- A removable block that fills the window in an oven's side insulation, behind which a strip heater is changed.
- Distances are taken outward from the chamber's wall, heights from the heater's clamping centre.
- Window: 126 wide, 294 high, corner radius 9, centred, through insulation 76 thick.
- Inner neighbour: the channel that clamps the heater, 55 wide and 200 high, centred, its edges 25 from the wall.
- Two live terminal screws, 10 to each side and 129 below centre, stand 30.5 from the wall.
- Outer neighbour: a cover; the nearest thing on it is 75.5 from the wall.
- The heater reaches about 320 °C. No fibre or dust may be shed when the block is handled.
- It carries only its own weight. The same block should fit all four heaters of an oven: 2,400 a year.

The block needs a material that stands 320 °C, and it must keep its shape when a fitter pulls it out. Ceramic fibre board does both; it must be the bio-soluble silicate kind, because the dust of refractory ceramic fibre may cause cancer. It is routed from sheet, vacuumed, and sealed on every face with a silica coat against loose fibre.

The outline is 125 x 293 mm with 9 mm corners, so it has 1 mm of play in the window and slides in by hand. It is 50 mm thick: resting on the clamping channel's edges it runs from 25 to 75 mm off the wall, which leaves at least 0.5 mm to the cover. The cover keeps it in, and it needs no fastener.

A plain block would give the fitter nothing to pull: it lies 1 mm below the insulation's face, with about 0.5 mm of gap round it. So it has two finger pockets in the middle of its outer face, each 25 mm wide, 70 mm high and 25 mm deep with 9 mm corners, and 35 mm of board between them to pinch. They are routed and coated with the rest, and leave 25 mm of board behind them.

The lower end would foul the terminals, which stand 5.5 mm above the channel's edges. A rebate 10 mm deep across the full width, over the last 46.5 mm, clears the screws by 4.5 mm.

The model, in OpenSCAD:

```openscad
// Heater insulation. Lies in a window of the side insulation, between the heater's clamping channel (the brace) and the cover. Its rebate clears the terminals, and it is pulled out by two finger pockets.
// z = 0 is the block's inner face, 25 off the chamber's wall; z points outward and y up.

$fn = 96;

SPREADER_W = 120;
SPREADER_H = 290;
BRACE_L = 200;
// a window through the side insulation at each heater
ACCESS_W = SPREADER_W + 6;
ACCESS_H = SPREADER_H + 4;
ACCESS_R = 9;
// the block that fills it
ACCESS_PLAY = 1;
ACCESS_T = 50;
TERMINAL_ROOM = 10;
// finger pockets in the outer face, and the board between them to pinch
POCKET_W = 25;
POCKET_H = 70;
POCKET_DEPTH = 25;
PINCH_W = 35;
eps = 0.01;

module rounded_rectangle(w, h, r) {
    offset(r = r)
        square([w - 2 * r, h - 2 * r], center = true);
}

difference() {
    linear_extrude(ACCESS_T)
        rounded_rectangle(ACCESS_W - ACCESS_PLAY, ACCESS_H - ACCESS_PLAY, ACCESS_R);
    translate([-ACCESS_W, -ACCESS_H, -eps])
        cube([2 * ACCESS_W, ACCESS_H - BRACE_L / 2, TERMINAL_ROOM + eps]);
    for (s = [-1, 1])
        translate([s * (PINCH_W + POCKET_W) / 2, 0, ACCESS_T - POCKET_DEPTH])
            linear_extrude(POCKET_DEPTH + eps)
                rounded_rectangle(POCKET_W, POCKET_H, ACCESS_R);
}
```
